- Carries two photoelectric sensors that tell a robot's clamp whether cartons are there.
- It is screwed to the edge of the clamp's deck, which is 20 mm thick. Datum: the middle of that edge. Two M6 threads at ±12 mm across.
- The sensors sit 52 and 107 mm below the datum, on the centre line. Each is 22 mm wide, 44 mm high and 30 mm deep, weighs 40 g and has two M4 threads 12 mm above and below its middle.
- It hangs beside moving cartons: allow a knock of 100 N at the lower end.
- Indoors, dusty.
- 600 a year.

Nothing asks the sensors to stand off from the deck's edge, so a flat strip is enough and nothing needs bending. It is 44 mm wide and 173 mm long, and runs 8 mm past the lower sensor, so that a carton meets the steel first. The upper end stands above the deck.

I take 4 mm S355 because of the knocks. A hit of 100 N at the lower end, 137 mm from the screws, makes 13.7 N m. Between the two 6.6 mm holes and the edges 30.8 mm of width is left, and the stress there is 167 MPa, about half of yield. Laser cutting makes outline and holes in one go, with 4.5 mm holes for the sensors' screws. Tumbling breaks the edges before painting.

The part in CadQuery (millimetres):

```python
"""Sensor plate. y points up, and the origin lies 183 mm above the datum; the face on z = 0 lies against the deck's edge."""

import cadquery as cq

CLEAR = {3: 3.4, 4: 4.5, 5: 5.5, 6: 6.6, 8: 9, 10: 11, 12: 13.5, 16: 17.5, 20: 22, 24: 28}
GRIP_TOP = -173
GRIP_DECK = (760, 740, 20)
SENSOR_Z = (-290, -235)


def grid(xs, ys):
    return [(x, y) for x in xs for y in ys]


def both(size):
    return -size, size


def moved(points, at):
    return [(x + at[0], y + at[1]) for x, y in points]


GRIP_MIDDLE = GRIP_TOP - GRIP_DECK[2] / 2
SENSOR_PLATE_T, SENSOR_SCREWS, SENSOR_PLATE_SCREWS = 4, grid([0], both(12)), grid(both(12), [0])

thickness = SENSOR_PLATE_T

result = (
    cq.Workplane("XY")
    .moveTo(0, (-320 - 147) / 2)
    .rect(44, 320 - 147)
    .extrude(thickness)
    .edges("|Z")
    .fillet(4)
    .faces(">Z")
    .workplane(origin=(0, 0, 0))
    .pushPoints(moved(SENSOR_PLATE_SCREWS, (0, GRIP_MIDDLE)))
    .hole(CLEAR[6])
    .pushPoints([p for z in SENSOR_Z for p in moved(SENSOR_SCREWS, (0, z))])
    .hole(CLEAR[4])
)
```
